Design the red cover over the electrics on top of a popcorn cabinet. It is what customers see first, and it must come off for service.

Datum is the middle of the ceiling sheet's underside, x right, y rear, in mm. The ceiling's edges turn up and lean in at 21°; their outer faces, extended, meet the datum plane at x ±300.5 and y ±278.5. M4 nuts sit in the side edges at y ±120, 14 up.

The lamp holder is the highest item, 106 up at (155, 0). Motor, terminals and switches all lie behind y = 5. On the rear edge, rockers and cord inlet reach from x -248 to -44 and 36 up, and the operator needs them. A shelf hangs 236 above datum. Lamp and motor use 79 W, so the space needs air. Spilt drinks happen. 1,500 a year.

This is a shallow hood whose slope is set by the ceiling's edges. I fold it from 1 mm DC01 steel and powder-coat it red; laser and brake do it without a die.

The top is 508 x 464 mm and the hood 124 mm high, which leaves 17 mm over the lamp holder for wires. All four walls follow the 21° slope, so the foot grows to 603 x 559 mm. Front and rear walls cover the cut edges of the side walls, so the corner joints do not show from the front.

A notch in the rear wall, 220 mm wide and 44 mm up the slope, bares the switches with about 5 mm to spare above them.

Air leaves through 36 slots of 10 x 15 mm, about 53 cm². They lie in the front left of the top, all forward of y = -37, so what falls through them drips on the ceiling sheet and not on motor, terminals or switches. A drink that runs over the rear edge does reach the switches: it follows the wall down to the notch and drips on the rockers. So I ask the designer of the ceiling sheet, which carries the switches, for a silicone splash cap on each rocker, made for its 28.5 x 22 mm cut-out; the model still lacks these caps, and the machine must not be used without them. The 5 mm above the switches leaves room for a cap whose rim stands out up to 3 mm round each. Four 4.5 mm holes in the sides take the screws.

Without an earth of its own, the hood could be made live by a loose wire. So an M5 x 12 weld stud stands under the top at (-200, 60), masked when the hood is coated to keep it free of paint, for a green lead from the ceiling sheet's earth. The lead needs enough slack to lift the hood and undo it.

CAD program (FreeCAD, mm):

```python
"""Canopy."""

from math import cos, radians, sin, tan

import FreeCAD as App
import Part
from FreeCAD import Vector

SHEET = 1
CEILING_T = 1.5
CANOPY_W, CANOPY_D, CANOPY_H, SLOPE = 508, 464, 124, 21
CANOPY_SCREW_Y, CANOPY_SCREW_UP = 120, 11
VENT, VENT_PITCH, VENT_COUNT, VENT_AT = (10, 15), (36, 34), 6, (-115, -130)
NOTCH_X, NOTCH_W, NOTCH_H = -145, 220, 44  # bares the switch panel
CANOPY_EARTH_AT, EARTH_STUD = (-200, 60), ((6.5, 1), (5, 12))  # diameter and reach of the stud's flange and M5 thread
CLEAR = {3: 3.4, 4: 4.5, 5: 5.5, 6: 6.6}
SIDES = (-1, 1)
SIN, COS = sin(radians(SLOPE)), cos(radians(SLOPE))


def edge(x, y, z, turn=0):
    """A place on a sheet's underside where a bend starts; its y points off the sheet."""
    return App.Placement(Vector(x, y, z), App.Rotation(Vector(0, 0, 1), turn))


def beyond(start, t, angle):
    """The place of the flange that follows a bend."""
    lift = 2 * t if angle > 0 else -t
    bend = App.Placement(Vector(0, 0, lift), App.Rotation(Vector(1, 0, 0), angle))
    return start * bend * App.Placement(Vector(0, 0, -lift), App.Rotation())


def fold(start, width, t, angle):
    """A bend down from the edge of a sheet."""
    x = width / 2
    section = Part.Face(Part.makePolygon([
        Vector(-x, 0, 0), Vector(-x, 0, t), Vector(x, 0, t), Vector(x, 0, 0), Vector(-x, 0, 0)]))
    bend = section.revolve(Vector(0, 0, -t), Vector(-1, 0, 0), angle)
    bend.Placement = start
    return bend


def rim(z, half_x, half_y):
    """Rear, left, front and right edge of a rectangle, each with its length."""
    return [(edge(0, half_y, z), 2 * half_x), (edge(-half_x, 0, z, 90), 2 * half_y),
            (edge(0, -half_y, z, 180), 2 * half_x), (edge(half_x, 0, z, -90), 2 * half_y)]


def rounded(width, depth, radius):
    """A cutter as thick as the sheet, centred in x and y, with rounded corners."""
    box = Part.makeBox(width, depth, SHEET, Vector(-width / 2, -depth / 2, 0))
    return box.makeFillet(radius, [e for e in box.Edges if e.BoundBox.ZLength > SHEET / 2])


CANOPY_SET = 2 * SHEET * tan(radians(90 - SLOPE) / 2)
CANOPY_RIM = rim(CANOPY_H - SHEET, CANOPY_W / 2 - CANOPY_SET, CANOPY_D / 2 - CANOPY_SET)
CEILING_GROW = CANOPY_H * SIN / COS - SHEET / COS - 2 * CEILING_T * tan(radians(90 + SLOPE) / 2)
CEILING_RIM = rim(0, CANOPY_W / 2 + CEILING_GROW, CANOPY_D / 2 + CEILING_GROW)
_, LEFT, _, RIGHT = (beyond(start, CEILING_T, 90 + SLOPE) for start, _ in CEILING_RIM)
CANOPY_SCREWS = [(s * CANOPY_SCREW_Y, CANOPY_SCREW_UP) for s in SIDES]

drop = CANOPY_H / COS - CANOPY_SET
vent = rounded(*VENT, 2)
vents = [
    vent.translated(Vector(
        VENT_AT[0] + (i - (VENT_COUNT - 1) / 2) * VENT_PITCH[0],
        VENT_AT[1] + (j - (VENT_COUNT - 1) / 2) * VENT_PITCH[1],
        CANOPY_H - SHEET,
    ))
    for i in range(VENT_COUNT)
    for j in range(VENT_COUNT)
]
top_w, top_d = CANOPY_RIM[0][1], CANOPY_RIM[1][1]
canopy = Part.makeBox(top_w, top_d, SHEET, Vector(-top_w / 2, -top_d / 2, CANOPY_H - SHEET)).cut(vents)

notch = rounded(NOTCH_W, 2 * NOTCH_H, 4).translated(Vector(NOTCH_X, drop, 0))

for k, (start, length) in enumerate(CANOPY_RIM):  # front and rear cover the edges of the sides
    top = length / 2 + (SHEET * COS - 0.3 if k % 2 else 2 * SHEET * COS)
    outline = Part.makePolygon([
        Vector(-top, 0, 0),
        Vector(top, 0, 0),
        Vector(top + drop * SIN, drop, 0),
        Vector(-top - drop * SIN, drop, 0),
        Vector(-top, 0, 0),
    ])
    flange = Part.Face(outline).extrude(Vector(0, 0, SHEET))
    if k == 0:
        flange = flange.cut(notch)
    flange.Placement = beyond(start, SHEET, SLOPE - 90)
    canopy = canopy.fuse(fold(start, length, SHEET, 90 - SLOPE))
    canopy = canopy.fuse(flange)

for wall in (LEFT, RIGHT):
    for x, y in CANOPY_SCREWS:
        screw = Part.makeCylinder(CLEAR[4] / 2, 4 * SHEET, Vector(x, y, -2 * SHEET))
        screw.Placement = wall
        canopy = canopy.cut(screw)

for d, length in EARTH_STUD:  # welded under the top, and masked from the paint
    canopy = canopy.fuse(Part.makeCylinder(d / 2, length, Vector(*CANOPY_EARTH_AT, CANOPY_H - SHEET - length)))

result = canopy.removeSplitter()
Part.show(result)
```
